A customer screws a fork or eye onto the tip of an air cylinder's rod, sets its position, and locks it there with this nut. The rod's M16 × 1.5 thread is 32 mm long from the tip, its last 3 mm a plain relief, and the nut must leave most of it for the fork. The thrust of up to 1,963 N reverses at every stroke, indoors, and 12,000 nuts are needed a year.

The nut only has to keep the threads tight against each other while the load reverses, so it can be thin. At 8 mm it leaves 21 of the 29 mm of thread for the fork. Less its two 0.7 mm countersinks, it still holds on 6.6 / 1.5 = 4.4 turns.

It is cold-formed from C10C wire, pierced and tapped, which wastes little metal. Zinc plating protects it indoors. The hexagon is 23 mm across flats, one under the standard 24, and leaves (23 - 16) / 2 = 3.5 mm of wall outside the thread. Both faces are chamfered at the corners and countersunk at the hole, so the nut can go on either way round.

CAD program (build123d, mm):

```python
"""Rod nut."""

from functools import cache
from math import radians, sqrt, tan
from build123d import *

TIP_D = 16
DRAFT = 1
NUT_AF, NUT_T, NUT_SINK = 23, 8, 0.7


def lean(length, angle=DRAFT):
    return length * tan(radians(angle))


def turned(*outline):
    """A solid of revolution about z, from its outline of (radius, z)."""
    with BuildPart() as solid:
        with BuildSketch(Plane.XZ):
            Polygon(*outline, align=None)
        revolve(axis=Axis.Z)
    return solid.part


def chamfered_outline(across, height):
    """What a hexagon is cut from, with its chamfers of 30 degrees, as (radius, z)."""
    face, corner = across / 2 - 0.2, across / sqrt(3) + 0.1
    return [(face, 0), (corner, lean(corner - face, 30)), (corner, height - lean(corner - face, 30)), (face, height)]


def hexagon(across, height):
    with BuildPart() as head:
        with BuildSketch():
            RegularPolygon(across / 2, 6, major_radius=False)
        extrude(amount=height)
        add(turned((0, 0), *chamfered_outline(across, height), (0, height)), mode=Mode.INTERSECT)
    return head.part


@cache
def make_rod_nut():
    with BuildPart() as nut:
        add(hexagon(NUT_AF, NUT_T))
        Hole(TIP_D / 2)
        chamfer(nut.edges().filter_by(GeomType.CIRCLE).filter_by(lambda e: e.radius < TIP_D / 2 + 0.1), NUT_SINK)
    return nut.part


result = make_rod_nut()
```
